This is the part of a robot's wrist that tilts in a fork and carries the turning tool flange. Datum is where the two axes cross: y left along the tilt axis, z up along the tool axis.

- Left: a gearbox output, 56 mm across, ends at y 54, with six M5 threads on 46. Its screws go in from our side, and only a straight driver from the right reaches them.
- Right: a 28 mm journal spigot enters 3 mm at y −67, with four M4 on 39.
- Below: the nose bolts on at z −76, six M4 on 102 and two 4 mm dowels on 104. A 77 mm gear turns inside up to z −61, under a 45 × 52 × 4 seal. The tool flange's 45 mm neck runs through that seal to z −55.
- A 32 mm bearing sleeve stands upright at x 0.4, y −46, z −60 to −19. Two M5 set screws from the front rock it. Its shaft stands 0.4 mm off its centre, at x 0, so rocking sets the play at the 77 mm gear.
- On top of that shaft sits a bevel wheel, 29 mm across, up to z −4. Its pinion, 16 mm across, lies on the tilt axis from y −65.5 to −55.

A 20 mm cable passes down the tool axis. The fork's walls are at y 59 and −68.5. Peak tilt torque 51 N m; 800 a year.

The cable takes the middle, so the form is two ears over a short hollow drum with a 44 mm bore. With a gear pocket below and a sleeve bore beside it, that is a casting: A356, sand-cast round a core for the bore and the gap between the ears, then machined from five sides.

The left ear is 22 mm thick under the M5 screws. 51 N m at their 23 mm radius is 370 N each. Six 5.5 mm holes through the right ear line up with them for the driver. That ear is 41 mm deep, because the sleeve stands in it.

The sleeve's bore is open from below and ends in a shoulder at z −18.5, which leaves 0.5 mm for a shim. The gear pocket is 82 mm across with its roof at z −60. A 10 mm wide spot face lets the drill start square for both set screws.

The part in build123d (millimetres):

```python
"""Wrist body."""

import functools
import math
from collections import namedtuple
from build123d import *

FRONT, REAR, LEFT, RIGHT, UP, DOWN = (Vector(v) for v in ((1, 0, 0), (-1, 0, 0), (0, 1, 0), (0, -1, 0), (0, 0, 1), (0, 0, -1)))
ORIGIN = Vector(0, 0, 0)
LEAD_IN = 0.5
EDGE_BREAK = 0.5
BREAK_PAST = 0.3
PITCH = {3: 0.5, 4: 0.7, 5: 0.8, 6: 1, 8: 1.25, 10: 1.5, 12: 1.75, 16: 2, 32: 1.5}
CLEAR = {3: 3.4, 4: 4.5, 5: 5.5, 6: 6.6, 8: 9, 10: 11, 12: 13.5, 16: 18}
ZERO_HOLE, ZERO_DEEP = 4, 5  # each axis has such a hole on both sides of its seam; at zero a gauge with two pins drops into them
Bolts = namedtuple("Bolts", "circle count thread start", defaults=(0,))
SEAL_45 = (45, 52, 4)
J5_OUTPUT = 56
J5_OUTPUT_BOLTS = Bolts(46, 6, 5, 30)
EAR_RADIUS, LEFT_EAR, RIGHT_EAR, WRIST_BORE = 51, (32, 56), (-26, -67), 44
DRIVER_HOLE = 5.5
WRIST_TOP = -38
WRIST_RADIUS = 56
WRIST_SPLIT = -76
J6_MODULE = 1
J6_PINION = 17
J6_WHEEL = 75
J6_CENTRES = J6_MODULE * (J6_PINION + J6_WHEEL) / 2
CARTRIDGE = 32
CARTRIDGE_TOP = -19
GEAR_ROOF = -60
ECCENTRIC = 0.4
SHIM = 0.5
SLEEVE_FLAT, MESH_SCREWS_APART, MESH_SCREWS_HIGH = 12, 14, (CARTRIDGE_TOP + GEAR_ROOF) / 2
MESH_THREAD, MESH_SPOT_FACE = 12, 10
TRUNNION_PILOT, TRUNNION_BOLTS = 28, Bolts(39, 4, 4, 45)
NOSE_BOLTS = Bolts(102, 6, 4)
NOSE_DOWELS = Bolts(104, 2, 4, 30)


def frame(at, way):
    return Plane(Vector(at), x_dir=LEFT if abs(way.X) > 0.9 else FRONT, z_dir=way)


def on(at, way, turn=0):
    """The place of a piece whose z points that way."""
    return frame(at, way).location * Rot(0, 0, turn)


def end_view(x):
    return frame((x, 0, 0), FRONT)


def top_view(z):
    return frame((0, 0, z), UP)


def polar(radius, angle, z=0):
    return Vector(radius * math.cos(math.radians(angle)), radius * math.sin(math.radians(angle)), z)


def ring(bolts, at=ORIGIN, way=UP, turn=0):
    """The points of a bolt ring."""
    return [frame(at, way).from_local_coords(polar(bolts.circle / 2, bolts.start + turn + 360 * k / bolts.count)) for k in range(bolts.count)]


def oblong(x0, x1, y0, y1, r):
    return [(x1 - r, y1 - r, r), (x0 + r, y1 - r, r), (x0 + r, y0 + r, r), (x1 - r, y0 + r, r)]


def wrap(circles, inset=0):
    """The outline of a band that runs anticlockwise round circles (x, y, radius); a negative radius is a hollow, 0 a corner."""
    rounds = [(Vector(x, y), r - inset) for x, y, r in circles]
    normals = [math.degrees(math.atan2((b - a).Y, (b - a).X) - math.acos((p - q) / (b - a).length)) for (a, p), (b, q) in zip(rounds, rounds[1:] + rounds[:1])]
    edges = []
    for k, ((a, p), (b, q)) in enumerate(zip(rounds, rounds[1:] + rounds[:1])):
        swing = (normals[k] - normals[k - 1]) % 360 - 360 * (p < 0)
        if p:
            edges.append(Edge.make_three_point_arc(*(a + polar(p, normals[k - 1] + swing * f) for f in (0, 0.5, 1))))
        edges.append(Edge.make_line(a + polar(p, normals[k]), b + polar(q, normals[k])))
    return Wire(edges)


def corners(points):
    """The circles of an anticlockwise polygon whose corners are (x, y) or (x, y, radius)."""
    circles = []
    for a, b, c in zip(points[-1:] + points[:-1], points, points[1:] + points[:1]):
        r, tip = (b[2] if len(b) > 2 else 0), Vector(b[:2])
        u, v = (Vector(a[:2]) - tip).normalized(), (Vector(c[:2]) - tip).normalized()
        centre = tip + (u + v) * (r / abs(u.cross(v).Z)) if r else tip
        circles.append((centre.X, centre.Y, math.copysign(r, v.cross(u).Z)))
    return circles


def slab(circles, plane, depth, inset=0, draft=0, edge=0):
    """An outline extruded from a plane, with draft and a rounded far edge."""
    with BuildPart() as block:
        foot = Face(wrap(circles, inset))
        if draft:
            loft([foot, Pos(0, 0, abs(depth)) * Face(wrap(circles, inset + abs(depth) * math.tan(math.radians(draft))))], ruled=True)
        else:
            extrude(foot, amount=abs(depth), dir=UP)
        if edge:
            fillet(block.faces().sort_by(Axis.Z)[-1].edges(), edge)
    return plane * (block.solid() if depth > 0 else block.solid().mirror(Plane.XY))


def spun(points, at=ORIGIN, way=UP):
    """An anticlockwise section (radius, height, corner radius) revolved about an axis."""
    return on(at, way, 100) * Solid.revolve(Plane.XZ * Face(wrap(corners(points))), 360, Axis.Z)


def rod(at, way, d, long):
    return Solid.make_cylinder(d / 2, long, frame(at, way))


Bore = namedtuple("Bore", "at way d rise cored fit", defaults=(0, False))  # at: middle of its floor; cored: the hole that is there before
Pocket = namedtuple("Pocket", "circles plane way rise inset", defaults=(0,))  # plane: its floor
Drilled = namedtuple("Drilled", "points way d deep reamed", defaults=(False,))
Tapped = namedtuple("Tapped", "points way d deep through fine", defaults=(False, None))  # fine: the pitch, if it isn't the coarse one
Sunk = namedtuple("Sunk", "points way d rise")  # seats for screw heads; points: on their floors
Spigot = namedtuple("Spigot", "at way d rise outer")  # what stands when the face round it is milled down
Behind = namedtuple("Behind", "at way d wide outer")  # the back of a flange, faced with a disc cutter
Rim = namedtuple("Rim", "at way d mouth", defaults=(False,))  # the broken edge of a round face, or of a mouth in it
Border = namedtuple("Border", "circles plane way inset", defaults=(0,))  # the broken edge round a face of any outline


def zero_hole(centre, way, radius):
    return Drilled([Vector(centre) + way * radius], way, ZERO_HOLE, ZERO_DEEP, True)


def cutters(f):
    """The room that one feature takes."""
    if isinstance(f, Pocket):
        return [Solid.extrude(f.plane * Face(wrap(f.circles, f.inset)), f.way * f.rise)]
    low = EDGE_BREAK + BREAK_PAST
    if isinstance(f, Border):
        side = f.way.dot(f.plane.z_dir)
        foot = f.plane.offset(-side * low)
        return [slab(f.circles, foot, side * 2 * low, f.inset - 2) - slab(f.circles, foot, side * 3 * low, f.inset - BREAK_PAST, 45)]
    r = f.d / 2
    if isinstance(f, Rim):
        side = -1 if f.mouth else 1
        tip = r + side * BREAK_PAST
        return [spun([(tip, -low), (tip, low), (tip - side * 2 * low, low)][::side], f.at, f.way)]
    if isinstance(f, Bore):
        mouth = [(r, f.rise - LEAD_IN), (r + 2 * LEAD_IN, f.rise + LEAD_IN)] if f.fit else [(r, f.rise)]
        return [spun([(0, 0), (r, 0), *mouth, (0, mouth[-1][1])], f.at, f.way)]
    if isinstance(f, Spigot):
        return [spun([(r, 0), (f.outer / 2, 0), (f.outer / 2, f.rise + LEAD_IN), (r - 2 * LEAD_IN, f.rise + LEAD_IN), (r, f.rise - LEAD_IN)], f.at, f.way)]
    if isinstance(f, Behind):
        return [spun([(r, -f.wide), (f.outer / 2, -f.wide), (f.outer / 2, 0), (r, 0)], f.at, f.way)]
    if isinstance(f, Sunk):
        return [rod(p, f.way, f.d, f.rise) for p in f.points]
    if isinstance(f, Tapped) and not f.through:
        pitch = f.fine or PITCH[f.d]
        core, end = r - pitch / 2, -f.deep - 2 * pitch
        return [spun([(0, end - 0.36 * core), (core, end), (core, -f.deep), (r, -f.deep), (r, 1), (0, 1)], p, f.way) for p in f.points]
    end, tip = -f.deep - 0.5, 0.36 * r * (isinstance(f, Drilled) and not f.reamed)
    return [spun([(0, end - tip), (r, end), (r, 1), (0, 1)], p, f.way) for p in f.points]


def machine(features):
    """Takes faces, bores, pockets and holes off the piece that is being built."""
    if features:
        add([tool for f in features for tool in cutters(f)], mode=Mode.SUBTRACT)


J6_SHAFT = RIGHT * J6_CENTRES
SLEEVE_AXIS = J6_SHAFT + FRONT * ECCENTRIC
MESH_SCREWS = [SLEEVE_AXIS + Vector(SLEEVE_FLAT, side * MESH_SCREWS_APART / 2, MESH_SCREWS_HIGH) for side in (-1, 1)]  # their tips
J5_FACE = LEFT_EAR[1] - 2


@functools.cache
def wrist_casting():
    low = WRIST_SPLIT - 2
    with BuildPart() as outside:
        add(spun([(0, RIGHT_EAR[1] - 2), (EAR_RADIUS, RIGHT_EAR[1] - 2, 5), (EAR_RADIUS, RIGHT_EAR[0], 5), (0, RIGHT_EAR[0])], way=LEFT))
        add(spun([(0, LEFT_EAR[0] - 1.5), (EAR_RADIUS, LEFT_EAR[0] - 1.5, 5), (EAR_RADIUS, LEFT_EAR[1] + 2, 5), (0, LEFT_EAR[1] + 2)], way=LEFT))
        add(spun([(0, low), (63, low), (63, WRIST_SPLIT), (WRIST_RADIUS, -66, 8), (WRIST_RADIUS, WRIST_TOP, 7), (0, WRIST_TOP)]))
        add(slab(oblong(-24, 24, RIGHT_EAR[1] + 0.5, -30, 16), top_view(low), 60))
    return outside.part, spun([(0, -90), (WRIST_BORE / 2, -90), (WRIST_BORE / 2, WRIST_TOP - 6, 10), (25, WRIST_TOP + 1), (0, WRIST_TOP + 1)])


WRIST_CUTS = [
    Bore(UP * WRIST_SPLIT, DOWN, 150, 2, 40),
    Bore(UP * GEAR_ROOF, DOWN, 82, GEAR_ROOF - WRIST_SPLIT, 40),
    Bore(UP * (GEAR_ROOF + SEAL_45[2]), DOWN, SEAL_45[1], SEAL_45[2], 40, True), Bore(UP * (GEAR_ROOF + SEAL_45[2] + 2), DOWN, 48, 2, 40),
    Bore(SLEEVE_AXIS + UP * (CARTRIDGE_TOP + SHIM), DOWN, CARTRIDGE, CARTRIDGE_TOP + SHIM - WRIST_SPLIT, 0, True),
    Bore(SLEEVE_AXIS + UP * 2, DOWN, 30.5, 2 - CARTRIDGE_TOP),
    Tapped(ring(NOSE_BOLTS, UP * WRIST_SPLIT), DOWN, 4, 11), Drilled(ring(NOSE_DOWELS, UP * WRIST_SPLIT), DOWN, 4, 7, True),
    Bore(LEFT * RIGHT_EAR[1], RIGHT, 2 * EAR_RADIUS + 4, 2),
    Bore(RIGHT * 50, RIGHT, TRUNNION_PILOT, -50 - RIGHT_EAR[1], 0, True),
    Tapped(ring(TRUNNION_BOLTS, LEFT * RIGHT_EAR[1], RIGHT), RIGHT, 4, 8.5),
    Drilled(ring(J5_OUTPUT_BOLTS, LEFT * RIGHT_EAR[1], LEFT), RIGHT, DRIVER_HOLE, RIGHT_EAR[0] - RIGHT_EAR[1]),  # a straight driver reaches the screws of J5 through these; the sleeve then shuts the lowest
    Bore(LEFT * LEFT_EAR[1], LEFT, 2 * EAR_RADIUS + 4, 2),
    Bore(LEFT * J5_FACE, LEFT, J5_OUTPUT, 2, 0, True),
    Drilled(ring(J5_OUTPUT_BOLTS, LEFT * J5_FACE, LEFT), LEFT, CLEAR[5], J5_FACE - LEFT_EAR[0]),
    Pocket(oblong(-62, 62, LEFT_EAR[0] - 26, LEFT_EAR[0], 10), top_view(-30), UP, 30 + EAR_RADIUS),  # seat of their washers
    Pocket([(p.Y, p.Z, MESH_SPOT_FACE / 2) for p in MESH_SCREWS], end_view(MESH_SCREWS[0].X + MESH_THREAD), FRONT, 22),  # the drill starts square on this spot face
    Tapped([p + FRONT * MESH_THREAD for p in MESH_SCREWS], FRONT, 5, MESH_THREAD, True),
]
WRIST_ZEROS = [zero_hole(LEFT * (LEFT_EAR[1] - 11), FRONT, EAR_RADIUS)]
casting = wrist_casting()
features = WRIST_CUTS + WRIST_ZEROS
last = ()

outside, hollow = casting
with BuildPart() as piece:
    add(outside, clean=False)
    add(hollow, mode=Mode.SUBTRACT, clean=False)
    machine(features)
    machine(last)

result = piece.part
```
